The foot of an overhanging bracket is screwed down onto an aluminium carriage plate with four T-slots. Design what takes the screws in there. Each slot has a neck 6.5 wide and 3 deep, over a room 14.5 wide and 7.5 deep, and is open at both ends of the 190 mm plate. The plate's own M5 cap screws, at -64 and +64 mm from its middle, break into the inner side of both outer slots: their heads reach 1.5 mm into the room and stand 1 mm above its floor, and their counterbores cut 2 mm into the lip. Four M6 screws come down into each slot, at -63, -34, +36 and +65 mm from the plate's middle, and their tips reach 7 mm below the neck. The overhang puts about 120 N m on the joint, which pulls upward in an outer slot with some 1.1 kN on top of the screws' tightening. Dry factory air; 200 plates a year.

The bar has to give four screws a strong thread in a soft aluminium slot, and spread their pull along the slot's lips. I saw it from S235 flat bar, tap it and zinc plate it.

It is 14 wide, which leaves 0.25 a side in the room and 3.75 of bearing under each lip. In the outer slots the M5 counterbores leave only 2 of that on the inner side, over some 7 mm of length at each, which costs under 2% of the bar's bearing area. At 6 thick it gives every M6 screw one diameter of thread, and 1.5 stays free below it, so the screw tips can come through by 1 without touching the slot's floor. Tightened, the bar clears the M5 heads in the outer slots by 0.5. On its way in it has to rise 1 over them, so an M6 screw started in its leading thread lifts it past.

One bar 146 long replaces four loose nuts. It goes in from the plate's end once and keeps all four threads at their spacing while the bracket is lowered on. Over that length the 1.1 kN from the overhang presses the lips with only about 1 MPa. The last hole's centre lies 8 mm from the bar's end.

The part in CadQuery (millimetres):

```python
"""X slot bar."""

import cadquery as cq

length = 1200
middle = length / 2
rows = (537, 566, 636, 665)
long, wide, thick = 146, 14, 6
holes = [(x - middle, 0) for x in rows]
m = 6

result = (
    cq.Workplane("XY")
    .box(long, wide, thick, centered=(True, True, False))
    .faces(">Z")
    .workplane(origin=(0, 0, thick))
    .pushPoints(holes)
    .hole(m)
)
```
